Two wiper levers swing together because this rod joins them, pushing and pulling with up to 1,500 N. Its ends hold plastic sockets on 13 mm balls whose centres are 428.8 mm apart. Each socket is moulded directly into the rod, through a 17 mm hole, and overlaps both faces out to 20.5 mm; a rubber boot, 23.6 mm across, surrounds it. The load acts through the middle of the sheet that the socket grips. At one end a lever sweeps over the rod's first 30 mm, with its face 10 mm above the ball's centre, and the joint tilts by up to 7°. The rod works in rain and salt. Plan for 200,000 a year.

Pushing is the hard case, since a slender rod buckles. A flat strip, 19 × 1.5 mm, would give way at about 60 N over this length. Folding up its edges makes a channel: 6.5 mm high it would buckle at about 1,550 N, which leaves nothing in hand, and 9 mm high at about 4,000 N.

The rod is galvanised DX51D sheet, 1.5 mm thick and 19 mm wide, made in a progressive die. The coating arrives on the strip.

Each end is a flat 25 mm eye with the 17 mm hole. The flanges start 17 mm from the eye's centre, clear of the boot, and reach full height only at 40 mm, so they stay low where the lever passes over.

The flat neck between eye and flanges, 13 mm wide, is the weak place. It is estimated to fold at about 1,740 N, so it needs a test.

CAD program (CadQuery, mm):

```python
"""Link rod. Its sheet lies on z = 0, so the balls' centres are at z = 0.75; the lever passes over the end at x = length."""

import math
import cadquery as cq

tube_z = 51
bend_x = -76
left_leg = 127
right_x = 235.5
left_lean, left_yaw = 5.5, 17
left = dict(stub_z=21, droop=3)
right = dict(stub_z=28.5, droop=0)
plate_t = 5
plate_r = 5
k_factor = 0.38
left_r, left_bends = 91, [(38, 5)]
link_r, link_offset = 96, -5  # second ball of the right lever
right_angle, left_angle = -32, 126  # of the levers, each from its stub, in one position of the linkage
ball_z = 10
socket_r = 8.5
rod_t = 1.5
rod_w = 19
link_rod_h = 9
rod_r = 1.5
eye_d = 25
ramp_start, ramp_end = (17, 3.5), 40  # the flanges rise from each eye: distance and height, distance


def pos(x, y, z):
    return cq.Location(cq.Vector(x, y, z))


def turn_y(angle):
    return cq.Location(cq.Vector(0, 0, 0), cq.Vector(0, 1, 0), angle)


def turn_z(angle):
    return cq.Location(cq.Vector(0, 0, 0), cq.Vector(0, 0, 1), angle)


def allowance(angle, t, r):
    return math.radians(abs(angle)) * (r + k_factor * t)


def beyond(bends, t=plate_t, r=plate_r):
    """Where the end of a flat blank lies once it is bent."""
    place = cq.Location()
    for x, angle in bends:
        z = t + r if angle > 0 else -r
        place = place * pos(x, 0, z) * turn_y(-angle) * pos(-x - allowance(angle, t, r), 0, -z)
    return place


def pivot(stub, side):
    return stub * turn_y(-side["droop"]) * pos(0, 0, -side["stub_z"])


tube_at = pos(bend_x, 0, tube_z)
left_stub = turn_y(-left_lean) * turn_z(left_yaw) * turn_y(left["droop"]) * pos(-left_leg, 0, 0)
right_stub = pos(right_x - bend_x, 0, 0) * turn_z(180)
left_pivot, right_pivot = pivot(tube_at * left_stub, left), pivot(tube_at * right_stub, right)
left_lever_at = left_pivot * pos(0, 0, -plate_t) * turn_z(left_angle)
right_lever_at = right_pivot * pos(0, 0, -plate_t) * turn_z(right_angle)
balls = [
    right_lever_at * turn_z(link_offset) * pos(link_r, 0, plate_t + ball_z),
    left_lever_at * beyond(left_bends) * pos(left_r, 0, -ball_z),
]
start, end = [cq.Vector(*ball.toTuple()[0]) for ball in balls]
link_length = (end - start).Length


def rod_web(length):
    eyes = [(0, 0), (length, 0)]
    web = (
        cq.Workplane("XY")
        .box(length, rod_w - 2 * (rod_r + rod_t), rod_t, centered=(False, True, False))
        .union(cq.Workplane("XY").pushPoints(eyes).circle(eye_d / 2).extrude(rod_t))
    )
    web = web.edges("|Z").filter(lambda e: abs(e.Center().y) > 1).fillet(5)
    return web.cut(cq.Workplane("XY").pushPoints(eyes).circle(socket_r).extrude(rod_t))


length = link_length
height = link_rod_h

ramp = [(ramp_start[0], 0), ramp_start, (ramp_end, height)]
channel = (
    cq.Workplane("XZ")
    .polyline(ramp + [(length - x, z) for x, z in reversed(ramp)])
    .close()
    .extrude(rod_w / 2, both=True)
    .edges("|X and <Z")
    .fillet(rod_r + rod_t)
)
inside = (
    cq.Workplane("XY", origin=(0, 0, rod_t))
    .box(length, rod_w - 2 * rod_t, height, centered=(False, True, False))
    .edges("|X and <Z")
    .fillet(rod_r)
)

result = channel.cut(inside).union(rod_web(length))
```
